At the rear of a robot, a cable reel turns between two hollow columns, and this piece ties the columns' tops together, carries a pan and tilt camera head on each, and holds the reel's winding motor. Taking the reel's axis as datum, the columns are centred 62 mm ahead and 170 mm to either side, each 160 mm long and 100 mm wide. The platform under each column has four M8 threads, on 138 x 78 mm about the column's centre, for screws that come down through this piece and the column. The camera heads stand at the columns' centres on four M5 threads in an 84 mm circle; the motor's foot is 60 x 124 mm with holes on 44 x 110 mm, and its 10 mm shaft reaches down to the reel. Someone may lean on the middle with 500 N, outdoors; 25 are needed a year.

All the mountings lie at one height, so a flat plate serves. I laser-cut it from 8 mm 6061, then drill and tap it. It is too large to tumble, so its edges are broken by hand.

The ends match the columns' tops. Between them the plate narrows to a 68 mm strip centred on the reel's axis, just wide enough for the motor's foot. The rest of the gap stays open, which saves weight.

The weakest place is the 24 mm shaft hole, where 44 mm of width is left. A 500 N load on the 240 mm span gives 30 N m, and 30 / (44 x 8² / 6) comes to 64 MPa, about a quarter of yield.

Eight 9 mm holes near the columns' corners take long M8 screws that clamp plate and columns down together. The camera heads are screwed on from below, before the plate goes on. The motor has four M5 threads in the plate, so it can be changed from above once the set screw on its shaft is slackened.

The model, in build123d:

```python
"""Bridge. x runs to the rear from a point 576 ahead of the reel's axis, which stands at x = REEL_X, y = 0; z points up from the plate's top face."""

import math
from build123d import *

Z = Vector(0, 0, 1)
SIDES = {"left": 1, "right": -1}
CLEAR = {3: 3.4, 4: 4.5, 5: 5.5, 6: 6.6, 8: 9, 10: 11, 12: 13.5}
PLATFORM_T = 8
PEDESTAL = (160, 100, 185)
PEDESTAL_AT = (514, 170)
PEDESTAL_TIES = (138, 78)
PAN_BOLTS = 42
REEL_X = 576
WINDER_SCREWS = (44, 110)


def polar(radius, angle, centre=(0, 0)):
    return (centre[0] + radius * math.cos(math.radians(angle)), centre[1] + radius * math.sin(math.radians(angle)))


def ring(radius, count, start=0, centre=(0, 0)):
    return [polar(radius, start + 360 * k / count, centre) for k in range(count)]


def corners(length, width, centre=(0, 0)):
    return [(centre[0] + i * length / 2, centre[1] + j * width / 2) for i in (-1, 1) for j in (-1, 1)]


def outline(*points, on=Plane.XY):
    """Sketch of a polygon; a third number rounds that corner."""
    flat = [p[:2] for p in points]
    area = sum(a[0] * b[1] - a[1] * b[0] for a, b in zip(flat, flat[1:] + flat[:1]))
    with BuildSketch(on) as sketch:
        Polygon(*(flat if area > 0 else flat[::-1]), align=None)
        for x, y, radius in (p for p in points if len(p) == 3):
            fillet(sketch.vertices().sort_by_distance((x, y, 0))[0], radius)
    return sketch.sketch


def bosses(points, d, length, way=Z, mode=Mode.ADD):
    with Locations(*[Plane(p, z_dir=way).location for p in points]):
        Cylinder(d / 2, length, align=(Align.CENTER, Align.CENTER, Align.MIN), mode=mode)


def holes(points, d, depth=None, way=-Z):
    """Holes from their mouths along way; without a depth, right through."""
    if depth is None:
        points, depth = [Vector(p) - way * 1000 for p in points], 2000
    bosses(points, d, depth, way, Mode.SUBTRACT)


PEDESTALS = [(PEDESTAL_AT[0], -s * PEDESTAL_AT[1]) for s in SIDES.values()]
TIE_SCREWS = [p for centre in PEDESTALS for p in corners(*PEDESTAL_TIES, centre)]

(x, y), (length, width, _) = PEDESTAL_AT, PEDESTAL
half = [(REEL_X - 34, y - width / 2, 10), (x - length / 2, y - width / 2, 6), (x - length / 2, y + width / 2, 6), (x + length / 2, y + width / 2, 6), (x + length / 2, y - width / 2, 20), (REEL_X + 34, 80, 20)]
with BuildPart() as plate:
    extrude(outline(*half, *[(u, -v, r) for u, v, r in half[::-1]]), -PLATFORM_T)
    holes(TIE_SCREWS, CLEAR[8])
    holes([(REEL_X, 0)], 24)
    holes(corners(*WINDER_SCREWS, (REEL_X, 0)), 5)
    holes([p for centre in PEDESTALS for p in ring(PAN_BOLTS, 4, 45, centre)], CLEAR[5])

result = plate.part
```
